In a robot joint, a magnetic ring on the motor shaft tells the controller the rotor's angle. This part carries the ring.

Requirements, with the shaft's end as z = 0 and outward positive (mm):

- Shaft Ø49.9, hollow, with two flats 48 apart over its last 24.5; its wall under the flats is only 3.
- A Ø42 bearing lies in the shaft's bore from z -8.4 to -1.4, with 0.03 play. It must stay free to slide.
- Ring 50 x 40 x 2.8, bonded on; outer face nominally at z 4.5.
- The ring's gap to a fixed reader is set at assembly, so the part must shift 0.7 either way and then lock.
- A second ring, Ø37, is already in place on an inner shaft. The part has to pass over it.
- Brake face at z -6.5; posts leave Ø69 free.
- 3,000 rpm, dry, indoors. It drives nothing but the ring.
- 150 pieces a year.

Brass is the choice because it is not magnetic, so it does not disturb the field that the reader sees, and it turns and taps cleanly. The hub is turned from tube.

A Ø49.93 bore slides on the shaft and grips 4.5 mm of it. Its floor stands 0.7 beyond the shaft's end, which gives the inward adjustment. Shifted 0.7 outward, it still grips 3.8. At the inner limit, 1.3 remains to the brake.

A web 1 mm thick carries the ring, centred on a Ø39.94 pilot 0.6 high. The Ø37.6 opening clears the inner ring by 0.3 all round.

Two M3 threads lie opposite each other, 2 mm inside the shaft's end, so their set screws bear on the two flats and push against each other. With only the ring to drive, light tightening is enough, and the 3 mm shaft wall is spared. Each screw gets 0.2 N m at most, and thread lock keeps it. That presses with about 330 N, and friction on the two flats then holds some 2 N m. More would pinch the bearing, which lies right under the screws. The outside is Ø58, which gives the threads 4 mm of wall.

The model, in CadQuery:

```python
"""Large encoder hub."""

import cadquery as cq

SLIP = 0.03
BEARING_BORE = 50
HUB_WALL = 4
MOTOR_RING = 40
OUTPUT_RING = 37
FLAT_PLAY = 0.1
RING_SET, HUB_GRIP, HUB_FLANGE, HUB_SCREW, HUB_SCREW_UNDER = 0.7, 4.5, 1, 3, 2


def encoder_hub():
    """Over the rotor shaft's end, z = 0. It passes over the output shaft's ring."""
    neck_d = BEARING_BORE - FLAT_PLAY
    hub_r = BEARING_BORE / 2 + HUB_WALL
    bore, top = (neck_d + SLIP) / 2, RING_SET + HUB_FLANGE
    pilot, way = MOTOR_RING / 2 - 0.03, OUTPUT_RING / 2 + 0.3

    hub = (
        cq.Workplane("XY", origin=(0, 0, -HUB_GRIP))
        .circle(hub_r)
        .extrude(HUB_GRIP + top)
        .edges("%CIRCLE")
        .chamfer(0.3)
        .faces(">Z")
        .workplane()
        .circle(pilot)
        .extrude(0.6)
        .faces(">Z")
        .workplane()
        .hole(2 * way)
        .faces("<Z")
        .workplane()
        .hole(2 * bore, HUB_GRIP + RING_SET)
        .faces("<Z")
        .edges(cq.selectors.RadiusNthSelector(0))
        .chamfer(0.3)
    )
    set_screw_holes = (
        cq.Workplane("XZ", origin=(0, 0, -HUB_SCREW_UNDER))
        .circle(HUB_SCREW / 2)
        .extrude(hub_r + 1, both=True)
    )
    return hub.cut(set_screw_holes)


result = encoder_hub()
```
